Half a kilo of wet leaves spins at about 730 rpm in this part of a salad spinner, and the water must leave while small leaves stay. With heights from the table, it turns on a fixed pivot whose tip, of 4.3 mm radius, stands at 25 mm; the pivot widens to 8.4 mm radius at 7.7 mm. The bowl's floor lies at 4.2 mm out to 74.8 mm radius, and its wall has a radius of 96.8 mm at 21.5 mm and 112.9 mm at 142.5 mm. A driving plate of 99.2 mm radius comes down with the lid until its rim lies between 133.2 and 135 mm. Its eight equally spaced tabs, 22 mm wide at about 98 mm radius, point down to 119 mm and deliver up to 0.64 N m either way. Fins behind them enter first and centre the basket. The lid leaves room up to 140 mm inside its skirt, which hangs down to 134 mm and has an inner radius of 110.5 mm. It lifts out by hand and is washed at 55 °C. Yearly need: 200,000.

I mould it in polypropylene, 1.8 mm thick in the floor and the solid bands and about 2 mm in the bars between the slots. The wall has two tiers of 96 slots, 2.5 mm wide at the foot and up to about 3.5 mm at the top. Slots through a wall would normally need slides. Here each solid band stands outside the bars below it, so the core meets the cavity in every slot and the tool pulls straight. The floor is a grid with 2.4 mm slots.

A socket with a rounded roof rides on the pivot's tip. The socket's mouth limits the lean when the lid is off, and so does the foot, which hangs at 7.5 mm, 3.3 mm above the bowl's floor.

Inside the top band are 24 ribs, one on every fourth bar. Neighbouring ribs leave over 0.8 mm on each side of a tab. They end 3 mm below the basket's rim, so the fins centre the basket before the tabs arrive. Their tops are ridged, and a tab that lands on one slides off.

CAD program (FreeCAD, mm):

```python
"""Basket."""

from math import atan2, cos, radians, sin, tan
import FreeCAD as App
import Part
from FreeCAD import Vector

DRAFT = 0.6
CORNER = 0.6  # chamfer that ridges the drive ribs' tops
DOME = "dome"
RIM_R = 120.5
PIVOT_Z = 25
BASKET_Z, BASKET_FLOOR, BASKET_WALL = 7.5, 12.5, 1.8
BASKET_TOP = 135  # behind the lid's skirt
LOWER_TIER, UPPER_TIER = (16, 58), (70, 116)
LOWER_BARS = [(78, LOWER_TIER[0]), (83, 21.5, 85.5, 28), (91.5, LOWER_TIER[1])]
UPPER_BARS = [(94, UPPER_TIER[0]), (99.2, UPPER_TIER[1])]
LOWER_LAP, UPPER_LAP = (91.7, 62), (99.4, 120)  # where the bars end inside the bands
BASKET_OUTSIDE = [(71.5, BASKET_FLOOR), (71.8, BASKET_Z), (73.2, BASKET_Z), (73.6, BASKET_FLOOR), (76, 14.2, *LOWER_BARS[0]),
                  *LOWER_BARS[1:], (93.3, LOWER_TIER[1]), *UPPER_BARS, (101, UPPER_TIER[1]), (102, BASKET_TOP)]
BASKET_INSIDE = [(100.2, BASKET_TOP), UPPER_LAP, (97.2, 118), (92, UPPER_TIER[0] - 1), LOWER_LAP, (89.8, 60),
                 (83.5, 28.4), (79.7, 20.4, 72.5, BASKET_FLOOR + BASKET_WALL)]
SOCKET_INSIDE = [(0, PIVOT_Z), (DOME, 4.4, PIVOT_Z - 2.7), (8.7, 13.5), (8.9, BASKET_Z), (11, BASKET_Z), (11.2, BASKET_FLOOR)]  # its mouth limits the lean
SOCKET_OUTSIDE = [(13, BASKET_FLOOR + BASKET_WALL), (11.1, 14.7, 9.8, 16), (6.1, PIVOT_Z - 1.9), (DOME, 0, PIVOT_Z + BASKET_WALL)]
SLOTS, SLOT_W, SLOT_CORNER = 96, 2.5, 0.8
GRID_R, GRID_RINGS, GRID_PITCH, GRID_SLOT, GRID_SPOKES, GRID_SPOKE_W = 38, 7, 5, 2.4, 12, 3  # numbers of rings and spokes
DRIVE_RIBS, DRIVE_RIB_W, DRIVE_RIB_DEPTH, DRIVE_RIB_R = 24, 1.6, 3.5, 97.3
DRIVE_RIB_Z = (117.5, BASKET_TOP - 3)  # they end below the rim, so the basket is centred before the tabs reach them

ORIGIN, X_AXIS, Z_AXIS = Vector(0, 0, 0), Vector(1, 0, 0), Vector(0, 0, 1)


def lean(height, angle=DRAFT):
    return height * tan(radians(angle))


def dome_middle(start, end):
    """The middle of an arc that is level where it meets the axis."""
    (_, top), (edge_r, edge) = sorted((start, end))
    half = atan2(top - edge, edge_r)
    radius = edge_r / sin(2 * half)
    return radius * sin(half), top - radius * (1 - cos(half))


def outline(*points):
    """A closed outline of lines and arcs."""
    edges = []
    for last, step in zip(points, points[1:] + points[:1]):
        start, end = last[-2:], step[-2:]
        a, b = Vector(start[0], 0, start[1]), Vector(end[0], 0, end[1])
        if step[0] == DOME:
            middle = dome_middle(start, end)
        elif len(step) == 4:
            middle = step[:2]
        else:
            edges.append(Part.LineSegment(a, b).toShape())
            continue
        edges.append(Part.Arc(a, Vector(middle[0], 0, middle[1]), b).toShape())
    return Part.Face(Part.Wire(edges))


def basket_slot(bars, lap):
    """One slot, and its groove up the inside of the band above."""
    (foot_r, foot), (top_r, top) = bars[0], bars[-1][-2:]
    wide = SLOT_W / 2 + lean(lap[1] - foot)
    reach = (
        outline((foot_r - 8, foot - 1), (top_r + 1, foot - 1), (top_r + 1, top), (top_r, top), lap, (foot_r - 8, lap[1]))
        .revolve(ORIGIN, Z_AXIS, 10)
        .rotated(ORIGIN, Z_AXIS, -5)
    )
    corners = [(-SLOT_W / 2, foot), (SLOT_W / 2, foot), (wide, lap[1]), (-wide, lap[1]), (-SLOT_W / 2, foot)]
    profile = Part.Face(Part.makePolygon([Vector(0, y, z) for y, z in corners]))
    slot = profile.extrude(Vector(top_r + 3, 0, 0))
    bottom = [e for e in slot.Edges if e.BoundBox.ZMax < foot + 0.1 and e.BoundBox.XLength > 1]
    return slot.makeFillet(SLOT_CORNER, bottom).common(reach)


def ring_of(part, count, start=0):
    """Copies of a part around the axis."""
    return [part.rotated(ORIGIN, Z_AXIS, start + i * 360 / count) for i in range(count)]


slots = [basket_slot(LOWER_BARS, LOWER_LAP), basket_slot(UPPER_BARS, UPPER_LAP)]

# ridged on top, so that a tab slides off it
rib_height = DRIVE_RIB_Z[1] - DRIVE_RIB_Z[0]
half_depth, half_w = DRIVE_RIB_DEPTH / 2, DRIVE_RIB_W / 2
top_depth, top_w = half_depth - lean(rib_height), half_w - lean(rib_height)
rib = (
    Part.makeWedge(-half_depth, 0, -half_w, -top_w, -top_depth, half_depth, rib_height, half_w, top_w, top_depth)
    .rotated(ORIGIN, X_AXIS, 90)
    .translated(Vector(DRIVE_RIB_R + half_depth, 0, DRIVE_RIB_Z[0]))
)
ridge = [e for e in rib.Edges if e.BoundBox.ZMin > DRIVE_RIB_Z[1] - 0.1 and e.BoundBox.XLength > 1]
rib = rib.makeChamfer(CORNER, ridge)

basket = outline(*SOCKET_INSIDE, *BASKET_OUTSIDE, *BASKET_INSIDE, *SOCKET_OUTSIDE).revolve(ORIGIN, Z_AXIS, 360)
for slot in slots:
    basket = basket.cut(ring_of(slot, SLOTS))

# grid floor
floor = Vector(0, 0, BASKET_FLOOR)
spokes = []
for spoke in range(GRID_SPOKES // 2):
    bar = Part.makeBox(2 * RIM_R, GRID_SPOKE_W, BASKET_WALL, Vector(-RIM_R, -GRID_SPOKE_W / 2, BASKET_FLOOR))
    spokes.append(bar.rotated(ORIGIN, Z_AXIS, spoke * 360 / GRID_SPOKES))
grid = []
for ring in range(GRID_RINGS):
    radius = GRID_R + ring * GRID_PITCH
    outer = Part.makeCylinder(radius + GRID_SLOT / 2, BASKET_WALL, floor)
    inner = Part.makeCylinder(radius - GRID_SLOT / 2, BASKET_WALL, floor)
    grid.extend(outer.cut(inner).cut(spokes).Solids)
basket = basket.cut(grid)

# drive ribs, on every fourth bar
basket = basket.fuse(ring_of(rib, DRIVE_RIBS, 180 / SLOTS))

result = basket.removeSplitter()
Part.show(result)
```
